This housing keeps rain off a zoom camera and tilts with it by 90° up and down, 50 a year. Measure from the tilt axis, midway between two cheeks that stand 50 mm apart; x runs right along the axis and y toward the view. The yoke's floor lies 41 mm below. The camera, 28 × 42 × 32 mm and centred on the axis, has M3 threads below at y −10 and 14, and a 22 mm lens that stands out 4 mm. From the right comes a 4 mm motor shaft with a flat, ending at x 16; from the left a hollow M6 trunnion with the camera's lead. Felt washers, 3.5 mm thick when free, seal both sides. A 28 × 2 mm window, an M12 × 1 service socket that stands out 8 mm behind, a vent for a 5 mm hole, and a 2 mm lid on 0.7 mm of foam complete it.

The housing must seal, carry its own pivots and swing freely. Milled from one 6061-T6 billet, it needs a gasket only under the lid.

With the lid it measures 44 × 58 × 42 mm. That leaves 3 mm to each cheek, where the felt is squeezed. Its corners swing at √(29² + 21²) = 35.8 mm, and the socket behind, 12 mm wide, at √(37² + 6²) = 37.5 mm, both clear of the floor at 41.

The side walls are 6 mm thick because they hold the pivots of the tilt axis: the left one holds the M6 thread, the right one the 4 mm shaft bore. An M3 set screw comes down through the right wall onto the shaft's flat and can be reached with the lid off. The same walls take the lid's four M3 screws.

The floor is 5 mm thick, so the camera's two screws can be sunk from below. In front, the window lies in a 2 mm recess on a 1 mm ledge round a 25 mm opening. A 20 mm opening would hide the outer 1 mm of the 22 mm lens all round; 25 mm clears it by 1.5 mm and still leaves the glass a seat 1.5 mm wide. The rear wall is 4 mm, for the socket's thread. Anodising finishes it.

The part in build123d (millimetres):

```python
"""Camera shell."""

from build123d import *

RIGHT, LEFT, FORE, AFT, UP, DOWN = (1, 0, 0), (-1, 0, 0), (0, 1, 0), (0, -1, 0), (0, 0, 1), (0, 0, -1)
SIDES = (1, -1)
HANGING = (Align.CENTER, Align.CENTER, Align.MAX)
PITCH = {2: 0.4, 2.5: 0.45, 3: 0.5, 4: 0.7, 5: 0.8, 6: 1, 8: 1.25, 10: 1.5, 12: 1, 16: 1}
CLEAR = {2: 2.4, 2.5: 2.9, 3: 3.4, 4: 4.5, 5: 5.5, 6: 6.6, 8: 9}
SINK_D = 2.24
LEAD_IN = 0.5
FOAM_T = 0.7
SMALL_SHAFT = 4
SHELL, SHELL_LID_T, SHELL_SCREWS = (44, 58, 42), 2, [(s * 18.5, t * 25.5) for s in SIDES for t in SIDES]
SHELL_VENT, SHELL_VENT_D = (12, 12), 5
ZOOM = (28, 42, 32)
ZOOM_SCREWS = [(0, -10), (0, 14)]
WINDOW_D = 28
WINDOW_T = 2


def spot(point, out, x=None):
    """A frame at a point of a face, with z out of that face."""
    return Location(Plane(origin=point, x_dir=x, z_dir=out))


def on(out, level, points=((0, 0),)):
    """Frames on the face that looks toward out and lies at level; points give the other two coordinates."""
    k = [abs(c) for c in out].index(1)
    return [spot((*p[:k], level, *p[k:]), out) for p in points]


def block(xs, ys, zs, mode=Mode.ADD):
    with Locations(Pos(*[sum(pair) / 2 for pair in (xs, ys, zs)])):
        Box(*[abs(b - a) for a, b in (xs, ys, zs)], mode=mode)


def across(width, middle=0):
    return middle - width / 2, middle + width / 2


def drilled(frames, d, depth):
    with Locations(*frames):
        Cylinder(d / 2, depth, align=HANGING, mode=Mode.SUBTRACT)


def sunk(frames, d, mouth):
    with Locations(*frames):
        Cone(d / 2, mouth / 2, (mouth - d) / 2, align=HANGING, mode=Mode.SUBTRACT)


def tapped(frames, m, depth):
    """A blind thread, and the tap drill three pitches deeper."""
    drilled(frames, m, depth)
    drilled(frames, m - PITCH[m], depth + 3 * PITCH[m])


def countersunk(frames, m, depth):
    drilled(frames, CLEAR[m], depth)
    sunk(frames, CLEAR[m], SINK_D * m)


def seat(frames, d, depth):
    """A fitting bore with its lead-in."""
    drilled(frames, d, depth)
    sunk(frames, d, d + 2 * LEAD_IN)


def camera_room(mode=Mode.ADD):
    with Locations((0, 0.5)):
        RectangleRounded(SHELL[0] - 12, SHELL[1] - 7, 4.5, mode=mode)


w, length, h = SHELL
top = h / 2 - SHELL_LID_T - FOAM_T
with BuildPart() as shell:
    block(across(w), across(length), (-h / 2, top))
    with BuildSketch(Plane.XY.offset(top)):
        camera_room()
    extrude(amount=-top - ZOOM[2] / 2, mode=Mode.SUBTRACT)
    drilled(on(FORE, length / 2), 25, 4)  # clears the 22 mm lens
    drilled(on(FORE, length / 2), WINDOW_D + 0.2, WINDOW_T)
    drilled(on(AFT, -length / 2), 12, 4)
    drilled(on(LEFT, -w / 2), 6, 7)
    seat(on(RIGHT, w / 2), SMALL_SHAFT, 7)
    drilled(on(RIGHT, w / 2, [SHELL_VENT]), SHELL_VENT_D, 7)
    drilled(on(UP, top, [(w / 2 - 3, 0)]), 3, top)  # set screw on the tilt shaft's flat
    tapped(on(UP, top, SHELL_SCREWS), 3, 7)
    countersunk(on(DOWN, -h / 2, ZOOM_SCREWS), 3, 10)

result = shell.part
```
